A printer's bed sits on two arms inside the chamber, while its lifting carriage runs behind a fixed panel. One piece has to join them through the panel. Datum: the carriage's front face, at its middle.

- Carriage: M5 threads at x ±45, z ±12.
- Panel: 2 mm sheet, its faces 4 and 6 mm in front of the datum, with two upright slots 16 wide at x ±45. The piece travels 200 mm along them without touching.
- Arms: 8 mm thick, at x ±64, their ends 16 mm in front of the datum, with M4 threads at z ±12.
- Load from one arm, with a 3 kg print on the bed's corner: 12 N·m tipping forwards.
- Room: x ±80; the bed's carrier plate lies 23 mm above the datum.
- Chamber air is warm and dry. Yearly need: 400.

The panel's slots decide the shape: a cross plate in front, with two tongues reaching through. The tongues are 12 mm wide in 16 mm slots, so 2 mm stays free at each side, and the plate runs 2 mm clear of the panel.

It is milled in one piece from 6061-T6, from the side of its tongues, because a joint between tongue and plate would be one more place to give. The plate is 140 × 40 × 8 mm. M5 screws pass through plate and tongue, 16 mm in all. The arms' M4 screws come from behind, and their heads are sunk 4.2 mm to clear the panel.

Between tongue and arm the plate is twisted. 12 N·m on an 8 × 40 section gives 12,000 / (0.29 × 40 × 8²) = 16 MPa, far below yield. Stiffness is the weaker side: the twist is about 0.0015 rad, which is 0.3 mm at a point 200 mm ahead.

The part in FreeCAD (millimetres):

```python
"""Yoke. Joins the two arms in front of the inner panel; its tongues pass through the slots.

The origin is the middle of the plate's front face, 16 mm in front of the carriage's face; y runs back toward the carriage.
"""

import FreeCAD as App
import Part
from FreeCAD import Vector

Z_RAIL_X = 45
YOKE_Y, YOKE_T, YOKE_H, TONGUE_W, YOKE_PITCH = 268, 8, 40, 12, 24
Z_CARRIAGE_Y = 284
ARM_X = 64
PY = Vector(0, 1, 0)
NY = Vector(0, -1, 0)
CLEAR = {2: 2.4, 2.5: 2.9, 3: 3.4, 4: 4.5, 5: 5.5, 6: 6.6}  # ISO 273 medium


def block(x0, x1, y0, y1, z0, z1):
    return Part.makeBox(x1 - x0, y1 - y0, z1 - z0, Vector(x0, y0, z0))


def hole(shape, d, depth, way, *points):
    return shape.cut([Part.makeCylinder(d / 2, depth, Vector(*p), way) for p in points])


def counterbored(shape, d, depth, sink, way, *points):
    shape = hole(shape, CLEAR[d], depth, way, *points)
    return hole(shape, {3: 6.5, 4: 7.5, 5: 9.5}[d], sink, way, *points)


TONGUE_SCREWS = [(i * Z_RAIL_X, j * YOKE_PITCH / 2) for i in (-1, 1) for j in (-1, 1)]
ARM_ROOT_SCREWS = [(i * ARM_X, j * YOKE_PITCH / 2) for i in (-1, 1) for j in (-1, 1)]

reach = Z_CARRIAGE_Y - YOKE_Y
yoke = block(-ARM_X - 6, ARM_X + 6, 0, YOKE_T, -YOKE_H / 2, YOKE_H / 2)
for s in (-1, 1):
    yoke = yoke.fuse(block(s * Z_RAIL_X - TONGUE_W / 2, s * Z_RAIL_X + TONGUE_W / 2, YOKE_T, reach, -YOKE_H / 2, YOKE_H / 2))
yoke = yoke.removeSplitter()
yoke = hole(yoke, CLEAR[5], reach, PY, *[(x, 0, z) for x, z in TONGUE_SCREWS])
yoke = counterbored(yoke, 4, YOKE_T, 4.2, NY, *[(x, YOKE_T, z) for x, z in ARM_ROOT_SCREWS])

result = yoke
Part.show(result)
```
